- Connects a worm gearbox to the cardan shaft that turns a feed roller.
- Datum: the middle of the gearbox's hollow output shaft.
- Hollow shaft: bore 25 mm, 92 mm long, with a standard 8 mm keyway.
- Cardan yoke: bore 20 mm, 24 mm deep, with a 6 mm keyway; its end face stands 49 mm from the datum, and a set screw holds it.
- Behind the gearbox, a sheet cover stands 60 mm from the datum.
- The shaft must not slide out of the gearbox toward the roller.
- Torque: 84 N m, the gearbox's limit, at 13–53 rpm; the drive can reverse.
- Dusty, under a cover.
- 2,520 a year.

The small end is critical. At 20 mm diameter less its 3.5 mm keyseat, 84 N m gives roughly 95 MPa in torsion, which C45 takes without hardening.

The yoke's key is tighter. At 10 mm radius the force is 8.4 kN, and the key stands only 2.5 mm into the yoke. A round-ended key 20 mm long would bear on 14 mm, at 240 MPa. So the keyseat runs out through the shaft's end, and a square-ended key bears on all 20 mm, at 168 MPa. The cutter's round start lies beyond the key.

In the gearbox an ordinary 40 mm round-ended key is enough, at about 70 MPa.

A head, 32 mm across and 4 mm thick, bears on the rear end of the hollow shaft and stops it sliding toward the roller. It ends 50 mm from the datum, 10 mm short of the cover. At the front, the step from 25 to 20 mm locates the yoke.

It is turned from bar of the head's size, 122 mm long.

The part in OpenSCAD (millimetres):

```openscad
// Output shaft. z = 0 is the middle of its gearbox; it points to the roller.

$fn = 96;

// DIN 6885: width, depth in shaft
KEY_20 = [6, 3.5];
KEY_25 = [8, 4];
SLIP = 0.02;  // of a hub that is pushed on by hand

HUB = 92;   // length of the gearbox's hub
BORE = 25;  // of the gearbox's hub
LINE_Y = 570;
CARDAN_Y = [347, 476];
YOKE_L = 45;
YOKE_BORE = 20;
YOKE_DEPTH = 24;

yoke = LINE_Y - CARDAN_Y[1] - YOKE_L;

// A turned piece along z from start; each step is [diameter, the z at which it ends]. Both ends are chamfered by lead.
module stepped(start, steps, lead = 0.5) {
    last = len(steps) - 1;
    first_r = steps[0][0] / 2;
    last_r = steps[last][0] / 2;
    end = steps[last][1];
    rotate_extrude()
        polygon([
            [0, start],
            [first_r - lead, start],
            [first_r, start + lead],
            for (i = [0 : last - 1]) each [
                [steps[i][0] / 2, steps[i][1]],
                [steps[i + 1][0] / 2, steps[i][1]]
            ],
            [last_r, end - lead],
            [last_r - lead, end],
            [0, end]
        ]);
}

module keyseat(d, key, middle, length) {
    width = key[0];
    depth = key[1];
    translate([d / 2 - depth, 0, middle])
        rotate([90, 0, 90])
            linear_extrude(depth + 1)
                hull()
                    for (side = [-1, 1])
                        translate([0, side * (length - width) / 2])
                            circle(d = width);
}

// It runs out of the shaft's end, so that a square-ended key bears all along.
yoke_key_length = YOKE_DEPTH + KEY_20[0];

difference() {
    stepped(-HUB / 2 - 4, [
        [32, -HUB / 2],
        [BORE - SLIP, yoke],
        [YOKE_BORE - SLIP, yoke + YOKE_DEPTH - 1]
    ]);
    keyseat(BORE, KEY_25, 0, 40);
    keyseat(YOKE_BORE, KEY_20, yoke + yoke_key_length / 2, yoke_key_length);
}
```
